An 8 mm push rod has to slide through the fastener that holds a mortar gun's barrel to its aluminium body. The fastener clamps a steel washer, 3 mm thick with a 15 mm hole, onto the body's front face, where an M14 x 1.5 thread is tapped 19 mm deep. Its far end, 17 mm behind the washer's front, is the seat of a coil spring of 9.4 mm inside and 11.2 mm outside diameter, and its head stops the returning piston. It carries up to 1,930 N of pull and gets rinsed with water; 50,000 a year.

The thread and the rod leave a sleeve, so the question is whether its wall is enough. With an 8.2 mm bore and a thread core of about 12.2 mm, 63 mm² remain, and the pull gives 1,930 / 63 = 31 MPa. Soft cold-heading steel C10C does that easily.

- The shank is 17 mm long, to put the spring's seat in place. With the washer's 3 mm taken off, 14 mm of thread engage in the aluminium.
- The thread runs out over 2.3 mm under the head. That lies inside the washer, so the head pulls down fully.
- The end is chamfered to 12 mm, and its flat still carries the whole spring.
- The hexagon is 19 mm across flats and 5 mm high. A low head costs little of the piston's travel.

The blank is headed, thread rolled while it is still solid, then drilled and zinc plated.

The model, in CadQuery:

```python
"""Hollow screw."""

import math

import cadquery as cq

ROD_HOLE = 8.2
SCREW_D, SCREW_PITCH, SCREW_L, SCREW_AF, SCREW_HEAD, RUN_OUT = 14, 1.5, 17, 19, 5, 2.3

r, neck = SCREW_D / 2, (SCREW_D - 0.65 * SCREW_PITCH) / 2
screw = (
    cq.Workplane("XY")
    .polygon(6, SCREW_AF / math.cos(math.pi / 6))
    .extrude(-SCREW_HEAD)
    .faces(">Z")
    .workplane()
    .circle(neck)
    .extrude(RUN_OUT)
    .faces(">Z")
    .workplane()
    .circle(r)
    .extrude(SCREW_L - RUN_OUT)
    .faces(">Z")
    .edges()
    .chamfer(1)
    .faces(">Z")
    .workplane()
    .hole(ROD_HOLE)
)

result = screw
```
